- Lifts one corner of a racing quadcopter: 10 N at 25,000 rpm, turning clockwise seen from above, with at most 0.12 N m.
- Datum: the motor's seat, a flat 10 mm across, z up.
- A 5 mm shaft rises from the seat. It is plain up to z = 5.6 and has an M5 thread from there to its end at 14.1.
- A flanged lock nut, 11.8 mm across and 7.1 mm tall, clamps from above and needs its full thread.
- Below, the motor's top is 24.5 mm across at z = -0.6 and slopes down to 27.9 mm across at z = -4.7.
- The nearest post and half the distance to the next rotor both limit the radius to 65 mm.
- The maker's moulds fill edges down to 0.5 mm.
- Strikes gates and grass often, so spares must be cheap.
- Two per aircraft: 4,000 a year.

Thrust grows with disc area, so the blades reach 63 mm and leave 2 mm to the limit. Glass-filled PA6 keeps them stiff, and moulding makes a twisted blade cheaply.

From r = 35 mm outward the pitch is 114 mm a turn; further in it falls off, which keeps the root flat enough to join a 7 mm hub. The blade thins from 1.9 mm at r = 16 to about 1.2 at the tip. Its trailing edge is 0.5 mm, the least that the mould fills.

At full speed about 1.2 g of blade, centred 36 mm out, pulls 300 N. The 22 mm² section at r = 16 carries that pull at 14 MPa.

The hub is 7 mm tall: past the plain shaft, with just enough thread left for the whole nut. Its bore, 5.02 mm, centres on the plain part. Six blind holes from below leave walls of about 1.2 mm toward the bore and the rim, so that the hub doesn't sink as it cools.

The model, in FreeCAD:

```python
"""Propeller CW."""

import math
import FreeCAD as App
import Part
from FreeCAD import Vector

HUB_D, HUB_H, HUB_EDGE, HUB_BORE, HUB_LEAD_IN = 13.5, 7, 0.5, 5.02, 0.3  # the bore is reamed, and centres on the plain part of the M5 shaft
HUB_CORES, HUB_CORE_D, HUB_CORE_R, HUB_CORE_DEPTH = 6, 1.8, 4.65, 4.5
BLADE_PITCH, BLADE_EDGE = 114, 0.5  # 4.5 inches a turn; the trailing edge's land is the least that a mould fills
BLADE_ROWS = [(3, -5.7, 4.7, 3.3, 8, 2.6), (9, -6.4, 5.1, 3.5, 26, 2.4), (16, -7.2, 5.9, 3.7, 58, 2.2), (25, -7.8, 7.6, 3.6, 97, 2), (35, -7.9, 8.4, 3.6, BLADE_PITCH, 1.75),
              (45, -7.6, 7.8, 3.6, BLADE_PITCH, 1.5), (55, -6.7, 6, 3.6, BLADE_PITCH, 1.35), (64, -5.2, 3.7, 3.6, BLADE_PITCH, 1.2)]
AEROFOIL = [(0.025, 0.26, 0.19), (0.1, 0.53, 0.25), (0.3, 0.78, 0.22), (0.55, 0.73, 0.19), (0.8, 0.52, 0.19)]
BLADE_TIP = [(56.5, -6.9), (60.2, -5.3), (62.2, -2), (62.9, 2), (62.8, 5)]
BLADE = [(r, lead, z + pitch * (trail - lead) / (4 * math.pi * r), trail, z - pitch * (trail - lead) / (4 * math.pi * r), t) for r, lead, trail, z, pitch, t in BLADE_ROWS]


def blade_section(x, lead_y, lead_z, trail_y, trail_z, thickness):
    """An aerofoil with a round nose and a thin tail."""
    lead, trail = Vector(x, lead_y, lead_z), Vector(x, trail_y, trail_z)
    land = Vector(0, 0, BLADE_EDGE / 2 * (trail - lead).Length / (trail_y - lead_y))  # upright, so that it leaves the mould
    back = [lead + (trail - lead) * share + Vector(0, 0, above * thickness) for share, above, _ in AEROFOIL] + [trail + land]
    face = [lead + (trail - lead) * share - Vector(0, 0, below * thickness) for share, _, below in AEROFOIL] + [trail - land]
    steps = [share ** 0.5 for share, *_ in AEROFOIL] + [1.0]
    skin = Part.BSplineCurve()
    skin.interpolate(Points=[*face[::-1], lead, *back], Parameters=[1 - s for s in steps[::-1]] + [1.0] + [1 + s for s in steps])
    return Part.Wire([skin.toShape(), Part.makeLine(back[-1], face[-1])])


sections = [blade_section(*row) for row in BLADE]
blade = Part.makeLoft(sections, True, False, False, 8)
tip = [Vector(x, y, 0) for x, y in BLADE_TIP]
tip_curve = Part.BSplineCurve()
tip_curve.interpolate(tip)
tip_border = Part.makePolygon([tip[-1], Vector(70, tip[-1].y, 0), Vector(70, tip[0].y, 0), tip[0]])
tip_face = Part.Face(Part.Wire([tip_curve.toShape()] + tip_border.Edges))
blade = blade.cut(tip_face.extrude(Vector(0, 0, HUB_H)))

propeller = Part.makeCylinder(HUB_D / 2, HUB_H).rotated(Vector(0, 0, 0), Vector(0, 0, 1), 90)
propeller = propeller.makeFillet(HUB_EDGE, [e for e in propeller.Edges if e.BoundBox.ZMin > HUB_H - 0.01])
propeller = propeller.multiFuse([blade, blade.rotated(Vector(0, 0, 0), Vector(0, 0, 1), 180)]).removeSplitter()
propeller = propeller.cut(Part.makeCylinder(HUB_BORE / 2, HUB_H + 2, Vector(0, 0, -1)))
propeller = propeller.cut(Part.makeCone(HUB_BORE / 2 + HUB_LEAD_IN, HUB_BORE / 2, HUB_LEAD_IN))
core = Part.makeCone(HUB_CORE_D / 2, HUB_CORE_D / 2 - 0.1, HUB_CORE_DEPTH, Vector(HUB_CORE_R, 0, 0))
propeller = propeller.cut([core.rotated(Vector(0, 0, 0), Vector(0, 0, 1), 30 + i * 360 / HUB_CORES) for i in range(HUB_CORES)])

result = propeller
Part.show(result)
```
